A small circuit board rides on the turning frame of a robot's legs. This part carries it above the screws that hold the frame to its servo.

Datum: the turning axis at the frame's flat top; x toward the robot's middle.
- Frame top: x from −26 to 11.5 mm, 25 mm wide. M2 nuts beneath it at x = −16, y = ±8.
- Servo screws, M2: at (−8, 0) and (0, ±8), heads 1 mm proud. A fourth at (8, 0) may clamp this part. All must be reachable from above with this part in place.
- Board: x from −26 to 16, y from −18 to 20, on three M2 standoffs at (−22.5, −14.5), (−22.5, 16.8) and (13, −7.6). Their nuts go underneath.
- Board and modules weigh about 15 g; the frame swings ±25° briskly.
- Two plates fixed to the servo don't swing with the frame. They stand at y = ±16 to ±19; their near edges slope from x = 14.3 at the height of the frame's top to x = 20 at their own top, 10.5 mm higher.
- Quantity: one a year.

Fifteen grams need little structure, so a strip of 0.76 mm polycarbonate is enough. One blank is laser-cut with all its holes and folded warm at four places, with a 1.5 mm inside radius.

The folded strip makes a table: a deck 9.4 mm high, with a leg at each end turned inward along the frame. Both ends are screwed down, since a deck held at one end only would nod as the frame swings. The outer foot takes the two M2 screws. The inner prop goes under the servo screw at (8, 0).

Foot and prop stop 15.5 mm apart, which leaves the other three screw heads free between them. Six 5 mm holes in the deck let a key reach every screw below, so the mount can go on before the servo is fitted. The deck is 40 mm wide under the board and narrows toward the prop, whose corners swing past the two fixed plates with just under 1 mm to spare. The space beneath it has room for the standoffs' nuts.

The part in CadQuery (millimetres):

```python
"""Board mount. A deck under the board, between a foot and a prop that are both screwed to the frame (here "yoke").

Origin on the frame's flat top, 5 mm outward of the turning axis: x here is the brief's x plus 5.
"""

import cadquery as cq

SWING_X = 58.5  # centre to each upright axis
HORN_PCD = 16
YOKE_GRID = 8
MOUNT_SCREW_X, MOUNT_SCREW_Y = 2 * YOKE_GRID, YOKE_GRID
LEG_HOLE_D = 2.4
FILM_T = 0.76
FILM_R = 1.5
FILM_BEND = FILM_R + FILM_T
BOARD_X = -63.5
BOARD_SCREWS = [(-17.5, -14.5), (-17.5, 16.8), (18, -7.6)]
MOUNT_H, MOUNT_HALF, MOUNT_FOOT_END = 9.4, 15, -7
MOUNT_OUT, MOUNT_IN = -22.5, 22.5
DECK_HALF, DECK_FULL_X = 20, 13
PROP_HALF, PROP_END, PROP_END_HALF = 12, 8.5, 7
PROP_HOLE_X, PROP_HOLE_D = HORN_PCD / 2 - SWING_X - BOARD_X, 2.6  # a horn screw holds the prop down
DRIVER_HOLE = 5
SIDES = (1, -1)
HORN_HOLES = [(HORN_PCD / 2 * c, HORN_PCD / 2 * s) for c, s in ((1, 0), (0, 1), (0, -1), (-1, 0))]


def plate(outline, height):
    """A plate from mid-height, symmetric about the x axis. outline: the corners of its +y half."""
    corners = outline + [(x, -y) for x, y in reversed(outline)]
    return cq.Workplane("XY", origin=(0, 0, MOUNT_H / 2)).polyline(corners).close().extrude(height)


MOUNT_SCREWS = [(-SWING_X - MOUNT_SCREW_X - BOARD_X, s * MOUNT_SCREW_Y) for s in SIDES]
MOUNT_ACCESS = MOUNT_SCREWS + [(-SWING_X - x - BOARD_X, y) for x, y in HORN_HOLES]

deck = [(MOUNT_OUT, MOUNT_HALF), (MOUNT_OUT + FILM_BEND, MOUNT_HALF), (MOUNT_OUT + FILM_BEND, DECK_HALF), (DECK_FULL_X, DECK_HALF), (MOUNT_IN - FILM_BEND, PROP_HALF), (MOUNT_IN, PROP_HALF)]
foot = [(MOUNT_OUT, MOUNT_HALF), (MOUNT_FOOT_END, MOUNT_HALF)]
prop = [(PROP_END, PROP_END_HALF), (MOUNT_IN - FILM_BEND, PROP_HALF), (MOUNT_IN, PROP_HALF)]

# the bent film, as a closed loop
middle = cq.Workplane("XY", origin=(0, 0, MOUNT_H / 2))
inside = (
    middle.box(MOUNT_IN - MOUNT_OUT - 2 * FILM_T, 4 * DECK_HALF, MOUNT_H - 2 * FILM_T)
    .edges("|Y")
    .fillet(FILM_R)
)
loop = (
    middle.box(MOUNT_IN - MOUNT_OUT, 2 * DECK_HALF, MOUNT_H)
    .edges("|Y")
    .fillet(FILM_BEND)
    .cut(inside)
)

# trimmed to the deck above, and to the foot and the prop below
outlines = plate(deck, MOUNT_H).union(plate(foot, -MOUNT_H)).union(plate(prop, -MOUNT_H))
mount = loop.intersect(outlines)

deck_top = cq.Workplane("XY", origin=(0, 0, MOUNT_H))
foot_top = cq.Workplane("XY", origin=(0, 0, FILM_T))
result = (
    mount.copyWorkplane(deck_top)
    .pushPoints(BOARD_SCREWS)
    .hole(LEG_HOLE_D, FILM_T)
    .copyWorkplane(deck_top)
    .pushPoints(MOUNT_ACCESS)
    .hole(DRIVER_HOLE, FILM_T)
    .copyWorkplane(foot_top)
    .pushPoints(MOUNT_SCREWS)
    .hole(LEG_HOLE_D, FILM_T)
    .copyWorkplane(foot_top)
    .pushPoints([(PROP_HOLE_X, 0)])
    .hole(PROP_HOLE_D, FILM_T)
)
```
